This part closes the top of a machine cabinet and carries its signal tower. We build 40 cabinets a year.

The roof frame leaves an opening of 1420 mm from left to right and 820 mm from front to rear. The panel lies flush with the frame's top. From the opening's centre, M5 screws enter slots in the front and rear members at -645, 200 and 645 mm, 20 mm below the top. They are driven from inside the cabinet.

The tower stands 645 mm left of the centre and 375 mm in front of it. It weighs 0.4 kg, has a round base of 60 mm, and is held from below by two M4 screws 40 mm apart, left and right of its axis. Its cable, 6 mm thick, comes down through a 12 mm spigot in the middle, which stands 4 mm out of the base's underside.

Nobody stands on the roof. One person should be able to lift the panel, and it must be earthed with an M4 stud.

A flat sheet of this size would sag and drum, and it would offer nothing for the horizontal screws. I fold all four edges down by 30 mm, which gives stiff edges and a flange for the six 5.5 mm holes at 20 mm depth. The middle stays a thin sheet: it still sags by up to 7 mm under its own weight, and can drum. I accept that on a roof that carries only the tower, near its edge.

The material is 1.5 mm DC01, laser-cut, folded and powder coated. Sheet and flanges come to about 1.94 million mm³, or 15 kg, which one person can lift.

The pan measures 1418.5 x 818.5 mm, 1.5 mm less than the opening. It lies against the front member, and shims fill the gap at the rear screws.

The tower's base ends 5 mm from the front edge. The fold's outer radius is 3 mm, so the base still sits on flat sheet, and the flange close by stiffens its seat. A 12.5 mm hole takes the spigot with the cable in it, with a 4.5 mm screw hole 20 mm to each side. One end flange has a 4 mm hole for the earth stud.

The model, in build123d:

```python
"""Roof panel, modelled upside down.

The origin is the opening's centre, level with the frame's top. x points right, y to the front and z down into the cabinet.
"""

from itertools import product as combinations
from build123d import *

UP = (0, 0, 1)
DOWN = (0, 0, -1)
RIGHT = (1, 0, 0)
CUT = Mode.SUBTRACT
CLEAR = {3: 3.4, 4: 4.5, 5: 5.5, 6: 6.6, 8: 9, 10: 11}
WIDTH = 1500
DEPTH = 900
CELL = 40  # profile series 40, slot 8
INNER_W, INNER_D = WIDTH - 2 * CELL, DEPTH - 2 * CELL
SHEET = 1.5
PAN_DEEP = 30
PAN_PLAY = 1.5  # the panel lies against the front member, and is shimmed to the rear one
LONG_FIXINGS = (-645, 200, 645)
TOWER_AT = (-645, -375)
TOWER_HOLES = 20


def pm(a, about=0):
    return about - a, about + a


def grid(*axes):
    """All points that the values along each axis give."""
    return list(combinations(*[a if isinstance(a, (tuple, list)) else (a,) for a in axes]))


def at(origin=(0, 0, 0), z=UP, x=None):
    return Location(Plane(origin, x_dir=x, z_dir=z))


def block(x, y, z, mode=Mode.ADD):
    """A box. Each size is a span (from, to), or a width about the origin."""
    spans = [s if isinstance(s, tuple) else pm(s / 2) for s in (x, y, z)]
    with Locations(tuple(sum(s) / 2 for s in spans)):
        Box(*(abs(s[1] - s[0]) for s in spans), mode=mode)


def boss(points, out, d, length, mode=Mode.ADD):
    with Locations(*[at(p, out) for p in points]):
        Cylinder(d / 2, length, align=(Align.CENTER, Align.CENTER, Align.MIN), mode=mode)


def drill(mouths, out, d, depth):
    """Holes from a face that looks along out."""
    boss(mouths, tuple(-v for v in out), d, depth, CUT)


def flange(edge, out, length, height, t, up=UP):
    """A square bend of inner radius t and its leg. edge is the middle of the outer corner."""
    with BuildSketch(Plane(edge, x_dir=out, z_dir=Vector(out).cross(Vector(up)))) as section:
        with BuildLine():
            CenterArc((-2 * t, 2 * t), 2 * t, 270, 90)
            Polyline((0, 2 * t), (0, height), (-t, height), (-t, 2 * t))
            CenterArc((-2 * t, 2 * t), t, 270, 90)
            Line((-2 * t, t), (-2 * t, 0))
        make_face()
    extrude(section.sketch, length / 2, both=True)


def pan(w, h, deep, t=SHEET, y=0):
    """A sheet on z = 0 with four edges folded up and relieved corners."""
    block(w - 4 * t, pm(h / 2 - 3 * t, y), (0, t))
    block(w - 6 * t, pm(h / 2 - 2 * t, y), (0, t))
    for s in (-1, 1):
        flange((s * w / 2, y, 0), (s, 0, 0), h - 6 * t, deep, t)
        flange((0, y + s * h / 2, 0), (0, s, 0), w - 6 * t, deep, t)


def fixed_panel(w, h, fixings):
    pan(w - PAN_PLAY, h - PAN_PLAY, PAN_DEEP, y=PAN_PLAY / 2)
    for s in (-1, 1):
        drill(grid(fixings, s * h / 2, CELL / 2), (0, s, 0), CLEAR[5], PAN_PLAY + SHEET)
    drill([((w - PAN_PLAY) / 2, 0, CELL / 2)], RIGHT, 4, SHEET)  # for the earth stud


def pierce(middle, d, du=0, dv=0):
    drill(set(grid(pm(du, middle[0]), pm(dv, -middle[1]), 0)), DOWN, d, SHEET)


with BuildPart() as panel:
    fixed_panel(INNER_W, INNER_D, LONG_FIXINGS)
    pierce(TOWER_AT, 12.5)
    pierce(TOWER_AT, CLEAR[4], TOWER_HOLES)

result = panel.part
```
